Under an android's silicone face lies a hard form that supports forehead, temples and cheeks. Datum is midway between the eyes: x sideways, y rearward, z up.

The skin's inner surface is a digital sculpt, 2.8 mm under the face. Four of its steel studs, 5 mm across and 1.3 mm proud, land here square behind the points x ±24, z 52 and x ±38, z −29 of the face, each on a 5 x 2 mm magnet. The head's frame ends in a wall with its front face at y 77 and its rear at 81, with 3.4 mm holes at x ±56, z −6 and x ±48, z 46.

Eyes with lids, 26.2 mm across, sit at x ±31.5. Brow levers sweep x 18 to 46, z 19 to 37. The mouth's mechanism fills the front below z −41. A rear cap starts at y 80.5, its inside 2.4 mm under the head's surface. It must bear a 20 N push. One a year.

A single free-form shell with sockets facing several ways is a job for sintered nylon; any mould would need loose pieces for them. The wall is 2.4 mm and follows the skin's inside.

Each stud gets a boss 8 mm across with a 5.2 mm bore, 3.3 mm deep. The 2 mm magnet is glued at the bottom, and the stud's 1.3 mm fills the rest, so the bore takes sideways pull and the magnet only holds the stud in. About 0.9 mm of floor remains behind it.

Two windows with 5 mm corners, from z −19 to 38, let lids and brow levers through. In front the shell stops at z −39, above the mouth's mechanism.

Four lugs, 10 mm deep, meet the frame's wall. Screws from behind cut their own thread in 2.3 mm holes, so no screw shows under the skin. The rear edge runs on to y 88. It slips inside the cap by 7.5 mm with 0.4 mm of play and so hides the joint.

The model, in build123d:

```python
"""Face skull."""

import math
from bisect import bisect
from functools import cache
from build123d import *

EYE_X = 31.5
SIDES = ((1, "left"), (-1, "right"))
SKIN, SHELL = 2.8, 2.4  # walls of the face skin, and of this skull
LID_SKIN = (13.6, 14.6)  # inner and outer radius of the skin over an eye
HEAD_ROWS = [(-106, 6, 6, 22, 14, 2), (-104, 16, -4, 44, 18, 2), (-100, 26, -11, 68, 28, 2), (-94, 37, -14, 98, 45, 2), (-86, 47, -15, 119, 60, 2),
             (-70, 58, -16, 134, 70, 2), (-50, 66, -17, 142, 73, 2.15), (-25, 71, -16, 152, 75, 2.45), (0, 73, -17, 160, 76, 2.55), (20, 74, -19, 164, 78, 2.55),
             (40, 73, -17, 164, 79, 2.5), (60, 69, -10, 159, 80, 2.4), (78, 60, 3, 150, 80, 2.3), (92, 47, 20, 136, 80, 2.2), (101, 31, 42, 118, 80, 2.1), (106, 9, 69, 91, 80, 2)]
NOSE_ROWS = [(-49, 0, 7), (-46, 1, 6.5), (-43, 6, 7), (-39, 13, 9.5), (-33, 16.5, 10.5), (-26, 14, 10.5), (-17, 9.5, 10), (-8, 5.5, 9), (2, 2.5, 8), (12, 1, 9), (20, 0, 10)]
NOSE_WING, NOSTRIL = (10.5, -37.5, 6.5, 6.5, 8.5), (7.5, -42, 4, 2, -3.5)  # x, z, width, height, how far forward
MOUTH_Z, MOUTH_HALF, LIP_UP, LIP_DOWN, LIP_OUT = -67.5, 24, 9, 13, 6
CHEEK = [(49, -22, 14, 13, 4.5), (35, -39, 14, 16, 7), (52, -62, 10, 12, -2.5), (36, -85, 9, 11, -2), (26, -68, 6, 6, -2.5)]  # cheekbone, apple, the hollow under them, taper of the jaw, corner of the mouth
SOCKET = [(18, 1, 8, 11, -4.5), (34, 3, 15, 10, -3), (47, 0, 7, 8, -3.5)]
FACE_RELIEF = [(0, -95, 14, 7.5, 4), (0, -54, 3, 5, -0.7), (0, -60, 20, 12, 0.8), (0, -83, 16, 8, 1), (17, -1, 5, 6, 1.2), (28, 19, 18, 7, 0.8), (42, 14, 9, 5, 1.5)]  # chin, philtrum, round the lips, round the eye
FACE_RIDGES = [((21, -44), (31, -58), 4, -0.6), ((27, -38), (37, -53), 7, 1.3), ((20, -94), (50, -74), 7, 1.2)]
LID_FOLD, LID_FOLD_GROOVE = [(17, 2), (24, 8), (33, 10.5), (42, 8.5), (50, 4)], (1.4, 1)  # x, z of the crease over an eye; its width and depth
STUD_PROUD = 1.3
MAGNET_D, MAGNET_T, MAGNET_PLAY, SOCKET_D, SOCKET_H = 5, 2, 0.2, 8, 4.2
SKULL_STUDS, CHIN_STUDS, BROW_STUD, CORNER_STUD = [(24, 52), (38, -29)], [(19, -101.8)], (30, 25), (30, -70)  # x, z on the left half of the face
MASK_BACK = 80  # the face skin ends here, 0.5 short of the rear cap
MICRO = (22.8, 12.2, 32.3, 27.8, 0, 2.1, 6.8, 15.9, 6.1, 11.6, 4, 4.8, 13.5, 15)
HORN_HOLES = (7.5, 10.5, 13.5)
WALL_OUT = 18
BULKHEAD = (77, 81)
SKULL_LUGS = [(x * s, z) for s in (-1, 1) for x, z in ((56, -6), (48, 46))]
PULL_AXIS = (58, -49)
UPPER_LIP_AXIS = (14, -49)
LOWER_LIP_AXIS = (15.7, -87)
CORNER_DIP = 7.5
LIP_REACH = 28.2
LIP_STUD = 5


def smooth(rows, at):
    """The row at that place, on curves through the given rows that never overshoot them."""
    k = min(max(bisect([r[0] for r in rows], at) - 1, 0), len(rows) - 2)
    h = rows[k + 1][0] - rows[k][0]
    t, out = min(max((at - rows[k][0]) / h, 0), 1), []
    for i in range(1, len(rows[0])):
        a, b, c = ((rows[j + 1][i] - rows[j][i]) / (rows[j + 1][0] - rows[j][0]) for j in (max(k - 1, 0), k, min(k + 1, len(rows) - 2)))
        p, q = (2 * u * b / (u + b) if u * b > 0 else 0 for u in (a, c))
        out.append((1 + 2 * t) * (1 - t) ** 2 * rows[k][i] + t * (1 - t) ** 2 * h * p + t * t * (3 - 2 * t) * rows[k + 1][i] + t * t * (t - 1) * h * q)
    return out


def stations(*runs):
    """Places from the first value on: (step, up to), (step, up to), ..."""
    out = [runs[0]]
    for step, end in runs[1:]:
        start, count = out[-1], round((end - out[-1]) / step)
        out += [start + (end - start) * (k + 1) / count for k in range(count)]
    return out


def blend(a, b, radius):
    """The greater of two heights, with a fillet between them."""
    return (a + b + math.hypot(a - b, radius)) / 2


def swell(x, z, x0, z0, width, height, amount):
    return amount * sum(math.exp(-((u - x0) / width) ** 2 - ((z - z0) / height) ** 2) for u in ((x, -x) if x0 else (x,)))


def ridge(x, z, a, b, width, amount):
    t = min(max(((abs(x) - a[0]) * (b[0] - a[0]) + (z - a[1]) * (b[1] - a[1])) / math.dist(a, b) ** 2, 0), 1)
    return amount * math.exp(-(math.dist((abs(x), z), (a[0] + t * (b[0] - a[0]), a[1] + t * (b[1] - a[1]))) / width) ** 2)


def lips(x, z):
    """How far the lips stand out."""
    u = min(abs(x) / MOUTH_HALF, 1)
    full = math.exp(-(abs(x) / (0.82 * MOUTH_HALF)) ** 3)
    if z > MOUTH_Z:
        high = 1 + (LIP_UP - 1) * (1 - u ** 1.7) - 1.3 * math.exp(-(x / 3) ** 2)
        t = (z - MOUTH_Z) / high
        return LIP_OUT * full * (0.35 + 0.65 * math.sin(t * math.pi / 2) if t < 1 else math.exp(-(t - 1) * high / 7))
    high = 1 + (LIP_DOWN - 1) * (1 - u * u)
    t = (MOUTH_Z - z) / high
    return LIP_OUT * full * (0.35 + 0.7 * math.sin(t * math.pi) ** 0.8 if t < 1 else 0.35 * math.exp(-(t - 1) * high / 2))


def face_y(x, z, y, detail):
    """The plain head's front at y, with the features on it. detail 1: sockets, cheeks and a low swelling for the nose; 2: all."""
    height, width = smooth(NOSE_ROWS, z)
    nose = height * math.exp(-abs(x / width) ** 2.3)
    y -= sum(swell(x, z, *s) for s in SOCKET + CHEEK)
    if detail == 1:
        return y - swell(x, z, 0, -30, 9, 13, 9)
    x0, z0, wide, high, out = NOSE_WING
    wing = out * math.exp(-(((abs(x) - x0) / wide) ** 2 + ((z - z0) / (high if z < z0 else 1.4 * high)) ** 2) ** 1.5)
    y -= (nose ** 2.5 + wing ** 2.5) ** 0.4 + swell(x, z, *NOSTRIL) + lips(x, z) + sum(swell(x, z, *s) for s in FACE_RELIEF) + sum(ridge(x, z, *r) for r in FACE_RIDGES)
    off, rim = math.hypot(abs(x) - EYE_X, z), 0.6 * LID_SKIN[1]
    lid = math.sqrt(LID_SKIN[1] ** 2 - min(off, rim) ** 2) - 0.75 * max(off - rim, 0) - 0.06 * max(off - rim, 0) ** 2
    fold = LID_FOLD_GROOVE[1] * math.exp(-((z - smooth(LID_FOLD, abs(x))[0]) / LID_FOLD_GROOVE[0]) ** 2 - ((abs(x) - EYE_X) / LID_SKIN[1]) ** 4)
    return fold - blend(-y, lid, 3)


def head_point(z, turn, detail=0):
    """On the head at height z; turn runs round from the middle of the face."""
    half, front, back, mid, n = smooth(HEAD_ROWS, z)
    s, c = math.sin(math.radians(turn)), math.cos(math.radians(turn))
    n = n if c > 0 else 2.2
    r = (abs(s) ** n + abs(c) ** n) ** (-1 / n)
    x, y = half * s * r, mid - (mid - front if c > 0 else back - mid) * c * r
    return Vector(x, face_y(x, z, y, detail) if detail and c > 0 else y, z)


def front_y(x, z, detail):
    """Where the face lies at x, z."""
    half, front, back, mid, n = smooth(HEAD_ROWS, z)
    return face_y(x, z, mid - (mid - front) * (1 - abs(x / half) ** n) ** (1 / n), detail)


def head_grid(detail):
    fine = (3.5, 2.4, 1)[detail]
    turns = stations(0, (1.1 * fine, 26), (1.4 * fine, 44), (3 + fine, 70), (6, 180))
    turns = [-t for t in turns[:0:-1]] + turns
    levels = stations(-106, (1, -100), (1.5 * fine, -88), (1.1 * fine, -32), (1.8 * fine, -16), (1.3 * fine, 16), (3 + fine, 92), (2, 106))
    return [[head_point(z, t, detail) for t in turns] for z in levels]


def inset(grid, wall):
    """The grid of a closed form, moved inward by a wall; its end rows stay flat."""
    out, last = [], len(grid) - 1
    for i, row in enumerate(grid):
        ring, moved = row[:-1], []
        for j, p in enumerate(ring):
            up = grid[min(i + 1, last)][j] - grid[max(i - 1, 0)][j]
            moved.append(p - (ring[(j + 1) % len(ring)] - ring[j - 1]).cross(up).normalized() * wall)
        if i in (0, last):
            level = sum(p.Z for p in moved) / len(moved)
            moved = [Vector(p.X, p.Y, level) for p in moved]
        out.append(moved + moved[:1])
    return out


def line_of(row):
    return Wire([Edge.make_bspline(row, [0] * 3 + list(range(len(row) - 2)) + [len(row) - 3] * 3, 3)])


def form(grid):
    """The solid inside a grid whose rows are rings."""
    return Solid.make_loft([line_of(row) for row in grid])


@cache
def head_form(detail, depth=0):
    return form(inset(head_grid(detail), depth) if depth else head_grid(detail))


CUT = Mode.SUBTRACT
X = Vector(1, 0, 0)
Y = Vector(0, 1, 0)


def spot(axis, u, v, w):
    return Vector({"x": (w, u, v), "y": (u, w, v), "z": (u, v, w)}[axis])


def polar(radius, angle, centre=(0, 0)):
    return centre[0] + radius * math.cos(math.radians(angle)), centre[1] + radius * math.sin(math.radians(angle))


def both(half):
    """A whole outline from its right half."""
    return half + [(-u, v) for u, v in half[::-1] if u]


def outline(axis, points, at, radius=0):
    face = Face(Wire.make_polygon([spot(axis, u, v, at) for u, v in points]))
    return face.fillet_2d(radius, face.vertices()) if radius else face


def pad(axis, points, start, end, mode=Mode.ADD, radius=0):
    extrude(outline(axis, points, start, radius), amount=end - start, dir=spot(axis, 0, 0, 1), mode=mode)


def bosses(axis, spots, d, start, end, mode=Mode.ADD):
    way = spot(axis, 0, 0, 1)
    extrude([Face(Wire.make_circle(d / 2, Plane(spot(axis, u, v, start), z_dir=way))) for u, v in spots], amount=end - start, dir=way, mode=mode)


def holes(axis, spots, d, start, end):
    bosses(axis, spots, d, start, end, CUT)


def arm(axis, a, ra, b, rb, start, end, mode=Mode.ADD):
    """A lever with round ends."""
    angle = math.degrees(math.atan2(b[1] - a[1], b[0] - a[0]))
    side = math.degrees(math.acos((ra - rb) / math.dist(a, b)))
    p = [spot(axis, *polar(r, angle + t, c), start) for c, r, t in ((a, ra, side), (a, ra, 180), (a, ra, -side), (b, rb, -side), (b, rb, 0), (b, rb, side))]
    rim = [Edge.make_three_point_arc(*p[:3]), Edge.make_line(p[2], p[3]), Edge.make_three_point_arc(*p[3:]), Edge.make_line(p[5], p[0])]
    extrude(Face(Wire(rim)), amount=end - start, dir=spot(axis, 0, 0, 1), mode=mode)


def aim(at, way, x=None):
    """The place whose z points along way."""
    return Location(Plane(at, x_dir=x, z_dir=way))


PAN_SEAT = -(MICRO[12] + MICRO[13]) / 2
HORN_X = WALL_OUT - PAN_SEAT


def skin_spot(x, z):
    """The place on the inside of the face skin, behind x, z of the face; its z points inward."""
    way = Vector(front_y(x - 0.1, z, 1) - front_y(x + 0.1, z, 1), 0.2, front_y(x, z - 0.1, 1) - front_y(x, z + 0.1, 1)).normalized()
    return aim(Vector(x, front_y(x, z, 1), z) + way * SKIN, way)


def side_way(angle):
    return spot("x", *polar(1, angle), 0)


def magnet_holes(places):
    add([place * Solid.make_cylinder((MAGNET_D + MAGNET_PLAY) / 2, STUD_PROUD + MAGNET_T + 2, Plane.XY.offset(-2)) for place in places], mode=CUT)


def sockets(places, sunk=0):
    """For a magnet and a stud of the face skin each. In a shell the boss begins so far under the surface."""
    add([place * Solid.make_cylinder(SOCKET_D / 2, SOCKET_H - sunk, Plane.XY.offset(sunk)) for place in places])
    magnet_holes(places)


LIP_SOCKET = aim((0, -LIP_REACH, -LIP_STUD), Y)
LIP_LEVERS = {"upper lip": Pos(0, *UPPER_LIP_AXIS), "lower lip": Pos(0, *LOWER_LIP_AXIS) * Rot(0, 180, 0)}
CORNER_START = polar(HORN_HOLES[2], -90, PULL_AXIS)


def corner_frame(side):
    """Of the rod that moves a corner of the mouth: x runs forward, z outward."""
    return aim(spot("x", *CORNER_START, side * HORN_X), X * side, side_way(180 + CORNER_DIP))


def corner_socket():
    """For the stud behind a corner of the mouth, in the middle plane of that rod's frame."""
    plane = Plane(corner_frame(1).inverse() * skin_spot(*CORNER_STUD))
    return aim((plane.origin.X, 0, plane.origin.Z), (plane.z_dir.X, 0, plane.z_dir.Z))


def stud_places():
    """Of the face skin's studs, by the body that holds them."""
    places = {"head": [skin_spot(*p) for p in both(SKULL_STUDS)], "jaw": [skin_spot(*p) for p in both(CHIN_STUDS)]}
    places |= {lip: [lever * LIP_SOCKET] for lip, lever in LIP_LEVERS.items()}
    for s, side in SIDES:
        places |= {f"{side} brow": [skin_spot(s * BROW_STUD[0], BROW_STUD[1])], f"{side} corner": [corner_frame(s) * corner_socket()]}
    return places


with BuildPart(mode=Mode.PRIVATE) as lugs:
    for x, z in SKULL_LUGS:
        arm("y", (x, z), 4.5, (math.copysign(80, x), z), 4.5, BULKHEAD[0] - 10, BULKHEAD[0])
    holes("y", SKULL_LUGS, 2.3, BULKHEAD[0] - 10, BULKHEAD[0])
with BuildPart(mode=Mode.PRIVATE) as windows:
    for s in (-1, 1):
        pad("y", [(s * x, z) for x, z in ((9, -14), (20, -19), (50, -19), (53, 10), (51, 38), (13, 38))], -40, 22, radius=5)  # eye and brow
    pad("x", [(-40, -130), (-40, -39), (2, -39), (16, -52), (MASK_BACK + 8, -52), (MASK_BACK + 8, 120), (200, 120), (200, -130)], -90, 90)
with BuildPart() as skull:
    add(head_form(1, SKIN).cut(*windows.solids()).cut(head_form(1, SKIN + SHELL)))
    add(lugs.part & head_form(1, SKIN + SHELL / 2))
    sockets(stud_places()["head"], SHELL / 2)

result = skull.part
```
